At the back of a small electric car, the plastic skirt and the cabin above it are screwed down at the rear ends of two level 25.4 mm square steel rails, and this part links each rail end to them. Measured from the centre of the rail's end face, the underside of the skirt's ledge lies 48.7 mm up at a point 32 mm ahead, and it rises forward at 17°; there one M6 screw stands in line with the rail and a second 40 mm nearer the car's middle, both square to the slope and up to 9.4 mm long below the ledge. The inner screw holds a cabin foot that pulls with 250 N along its axis when someone leans on the car, in showers and road spray; the shop builds six a year.

The part has to climb from an upright end face to a sloping ledge, so a single bend does it: one leg welded flat on the rail's end, the other lying under the ledge at 17°.

I use 4.76 mm S235, laser-cut and bent to a 5 mm inside radius, and painted with the rails after welding to keep rust off. Its thickness gives M6 nearly five threads. The holes are drilled and tapped after bending, so an error in the bend doesn't shift them from the upright leg; square to the slope they stand either way.

The width is 66 mm: nearly flush with the rail's outer side, and 13 mm past the inner screw. Both holes lie 20 mm from the pad's middle, so the same piece fits left and right.

The foot's pull passes about 43 mm from the upright leg where that leaves the rail's top edge. Even if only the 25.4 mm strip above the rail carried it, 250 x 43.4 / 96 mm³ is 113 MPa. The screw also stands 40 mm to the side of the rail's middle: the upright share of the pull, 239 N, adds 239 x 40 / 512 mm³, or 19 MPa, by bending the strip sideways, and 239 / 121 mm², or 2 MPa, by stretching it. That makes 134 MPa, still well below the 235 MPa yield. The upright leg runs 2 mm below the rail, which leaves a ledge for the weld.

The model, in FreeCAD:

```python
"""Rear pad. x to the right, y forward, z up; the origin lies on the floor, below the rear axle and in line with the pad's middle.
The centre of the rail's end face is at (20, -12, 332.95) for the right pad and at (-20, -12, 332.95) for the left."""

import math
import FreeCAD as App
import Part
from FreeCAD import Vector

SIDES = (-1, 1)
THICK = 4.76
PLATE = 6.35
FLOOR_BEND = 5
WALL = 3
RIM_Z = 357
RIM_GAP = 2
ARCH_Y, ARCH_R, EASE_R, ARCH_BACK, ARCH_FORE = 240, 700, 120, 17, 23  # the cabin's lower rim rises over the rear wheels
ARCH_TOP = RIM_Z + (ARCH_R + EASE_R) * (1 - math.cos(math.radians(ARCH_FORE)))
LEDGE_Z = RIM_Z - RIM_GAP
POST = 25.4
RAIL_X = 210
PAD_Z = LEDGE_Z - WALL
UPPER_TOP = PAD_Z - PLATE
UPPER_TAIL = -12
REAR_PAD_X = 190
REAR_PAD_W = 66
REAR_PAD_HOLE = 32


def slope_plane(drop):
    """A plane along the ledge's slope at the screws, this far under the cabin's lower rim; its y runs uphill. The ledge's underside lies RIM_GAP + WALL under the rim."""
    normal = Vector(0, -math.sin(math.radians(ARCH_BACK)), math.cos(math.radians(ARCH_BACK)))
    tangent = Vector(0, ARCH_Y, ARCH_TOP - ARCH_R) + normal * (ARCH_R - drop)
    origin = tangent + Vector(0, 1, math.tan(math.radians(ARCH_BACK))) * (UPPER_TAIL + REAR_PAD_HOLE - tangent.y + normal.y * (RIM_GAP + WALL - drop))
    return App.Placement(origin, App.Rotation(Vector(1, 0, 0), ARCH_BACK))


def bent_section(corners, t, radius):
    """The edge view of a bent sheet, from the corners of its middle line."""
    start, corner, end = [Vector(0, y, z) for y, z in corners]
    out_1 = Vector(1, 0, 0).cross((corner - start).normalize())
    out_2 = Vector(1, 0, 0).cross((end - corner).normalize())
    out_mid = (out_1 + out_2).normalize()
    centre = corner - out_mid * ((radius + t / 2) / out_mid.dot(out_1))
    outer = [centre + d * (radius + t) for d in (out_1, out_mid, out_2)]
    inner = [centre + d * radius for d in (out_2, out_mid, out_1)]
    start_out, start_in = start + out_1 * (t / 2), start - out_1 * (t / 2)
    end_out, end_in = end + out_2 * (t / 2), end - out_2 * (t / 2)
    curves = [
        Part.LineSegment(start_out, outer[0]),
        Part.Arc(*outer),
        Part.LineSegment(outer[2], end_out),
        Part.LineSegment(end_out, end_in),
        Part.LineSegment(end_in, inner[0]),
        Part.Arc(*inner),
        Part.LineSegment(inner[2], start_in),
        Part.LineSegment(start_in, start_out),
    ]
    return Part.Face(Part.Wire([c.toShape() for c in curves]))


def rear_pad_line():
    """Middle line of the rear pad in (y, z): up the end of the upper rail, then along the sloping ledge."""
    middle = slope_plane(RIM_GAP + WALL + THICK / 2)
    slope, y = math.tan(math.radians(ARCH_BACK)), UPPER_TAIL - THICK / 2
    end = middle.multVec(Vector(0, 11, 0))
    return [(y, UPPER_TOP - POST - 2), (y, middle.Base.z + slope * (y - middle.Base.y)), (end.y, end.z)]


def rear_pad_holes():
    """For a foot of the cabin and a screw of the skirt."""
    return [slope_plane(RIM_GAP + WALL) * App.Placement(Vector(s * (RAIL_X - REAR_PAD_X), 0, 0), App.Rotation()) for s in SIDES]


section = bent_section(rear_pad_line(), THICK, FLOOR_BEND)
bracket = section.translated(Vector(-REAR_PAD_W / 2, 0, 0)).extrude(Vector(REAR_PAD_W, 0, 0))
for place in rear_pad_holes():
    hole = Part.makeCylinder(3, THICK + 2, Vector(0, 0, -THICK - 1))
    bracket = bracket.cut(hole.transformed(place.toMatrix()))

result = bracket
Part.show(result)
```
